In a hose winder, a jaw is moved and turned by this sliding part inside a hollow spindle.

Distances are from the spindle's jaw-side end, with the jaw in its working position:
- Inside the spindle, a rod wiper fills the first 4 mm, a bush of 35 mm bore lies 4 to 22 mm deep, then a hexagonal hole, 36 mm across flats, to 157 mm.
- A screw, Tr20x4, turns in place and starts 9 mm deep. Its collar is at 143 mm; the collar and the thrust bearing behind it are 26 mm across.
- The screw's bronze nut, 28 mm outside and 30 long, is fixed in this part.
- The jaw's socket is 35 mm across. Its floor lies 108 mm outside the spindle, and a 10 mm cross pin 88 mm outside.
- The part moves 28 mm outward and 80 mm inward, and should stop by itself at both ends.
- It carries 3.9 kN of thrust, 180 N m of torque and half of a 130 kg roll, whose weight acts 135 mm outside the spindle.
- Wet, gritty hose passes close by.

We need 160 a year.

Torque has to pass at any stroke, so the inner end is a hexagon, 35.9 across flats and 26.5 long, which stays in the spindle's hexagonal hole over all 108 mm. The rest is a round shank of 34.94 that slides in the bush. The step between them stops on the bush when the jaw is shut. When it is open, the nut stops on the screw's collar, with the tail 0.5 mm short of the hole's end.

The bore is 28 for the nut, then 21 to clear the thread, and ends 2 mm beyond the screw's tip in the open position. The front 35 mm stay solid, round the 10 mm cross hole. There, 180 N m on a 35 mm shank shears the pin with 5.1 kN a face, or 65 MPa.

The thinnest section is the shank over the nut, with 3.5 mm of wall: 37 MPa in torsion. With the jaw shut, it lies at the bush's mouth, 167 mm from the roll's 640 N: 107 N m bend it with 43 MPa, and the thrust adds 11. Together that is an equivalent stress of 84 MPa, a quarter of the 345 or so at which even annealed 420 yields.

Stainless 420 resists the wet without a coating that the bush would wear off. The part is turned and bored, and its tail is milled.

The part in build123d (millimetres):

```python
"""Ram. z = 0 is its jaw end, 108 mm outside the spindle in the working position, and z runs into the spindle.
NOSE_END (the spindle's jaw-side end) and the other places along the spindle are measured from the machine's middle."""

from collections import namedtuple
from build123d import *

RUN = 0.06
PIN_D = 10
CLOSE, OPEN = 28, 80  # each ram's stroke: the jaws stand 200 to 416 apart, and clear a roll of DN250 hose, which is 393 wide
NOSE_END = 263
WIPER_W = 4
RAM_BUSH_L = 18
RAM_X, RAM_D, TAIL_FLATS, TAIL_D, TAIL_PLAY = 155, 35, 36, 41, 0.1  # the ram's hexagonal tail slides in the spindle and carries the torque
NUT_D = 28
NUT_L = 30
LEAD_D = 20
SCREW_X = 272
PLUG_X = 420
THRUST_W = 9
COLLAR_W = 5
JAW_PIN_X = 175
DOWN = (Align.CENTER, Align.CENTER, Align.MAX)
X = Vector(1, 0, 0)
Round = namedtuple("Round", "outside bore grooves", defaults=((), ()))  # (diameter, z) along z; grooves: (diameter, z, width)


def facing(at, way, x=None):
    """A place whose z points that way."""
    return Plane(origin=at, x_dir=x, z_dir=way).location


def lands(*steps, edge=0.5, bore=False):
    """A turned profile from (diameter, length) or (diameter, length, chamfer); each corner that stands out is chamfered."""
    points, z, way = [], 0, 1 if bore else -1
    for k, (d, length, *own) in enumerate(steps):
        c = own[0] if own else edge
        first, last = (d > 0 and c > 0 and (not 0 <= n < len(steps) or (steps[n][0] - d) * way > 2 * c) for n in (k - 1, k + 1))
        points += [(d + 2 * c * way, z), (d, z + c)] if first else [(d, z)]
        z += length
        points += [(d, z - c), (d + 2 * c * way, z)] if last else [(d, z)]
    return points


def turned(shape):
    """Revolves a Round about z, and cuts its grooves."""
    inside = shape.bore or [(0, shape.outside[0][1]), (0, shape.outside[-1][1])]
    revolve(Face(Wire.make_polygon([(d / 2, 0, z) for d, z in (*shape.outside, *inside[::-1])])), Axis.Z)
    for d, z, width in shape.grooves:
        top = max(a[0] for a, b in zip(shape.outside, shape.outside[1:]) if a[1] < z + width / 2 <= b[1])
        wall_d = max((a[0] for a, b in zip(inside, inside[1:]) if a[1] < z + width / 2 <= b[1]), default=0)
        other = wall_d - 1 if d - wall_d < top - d else top + 1
        revolve(Face(Wire.make_polygon([(d / 2, 0, z), (other / 2, 0, z), (other / 2, 0, z + width), (d / 2, 0, z + width)])), Axis.Z, mode=Mode.SUBTRACT)


def drill(d, places, depth):
    """Holes that go in along -z of each place."""
    with Locations(*places):
        Cylinder(d / 2, depth, align=DOWN, mode=Mode.SUBTRACT)


def hexagon(flats, z0, z1, mode=Mode.ADD, turn=0):
    with BuildSketch(Plane.XY.offset(z0), mode=Mode.PRIVATE) as section:
        RegularPolygon(flats / 2, 6, major_radius=False, rotation=turn)
    extrude(section.sketch, z1 - z0, mode=mode)


HEX_X, COLLAR_X = NOSE_END + WIPER_W + RAM_BUSH_L, PLUG_X - THRUST_W - COLLAR_W  # the ram's tail stops on the bush when shut, its nut on the collar when open
TAIL_X, RAM_END, RAM_NUT_X, RAM_FLOOR = HEX_X + CLOSE, PLUG_X - OPEN - 0.5, COLLAR_X - OPEN - NUT_L, SCREW_X - OPEN - 2
RAM = Round(lands((RAM_D - RUN, TAIL_X - RAM_X, 1.5), (TAIL_D, RAM_END - TAIL_X, 1)), lands((0, RAM_FLOOR - RAM_X), (LEAD_D + 1, RAM_NUT_X - RAM_FLOOR), (NUT_D, RAM_END - RAM_NUT_X), bore=True))

with BuildPart() as ram:
    turned(RAM)
    hexagon(TAIL_FLATS - TAIL_PLAY, 0, RAM_END - RAM_X, Mode.INTERSECT, 30)
    drill(PIN_D, [facing((RAM_D / 2, 0, JAW_PIN_X - RAM_X), X)], RAM_D)

result = ram.part
```
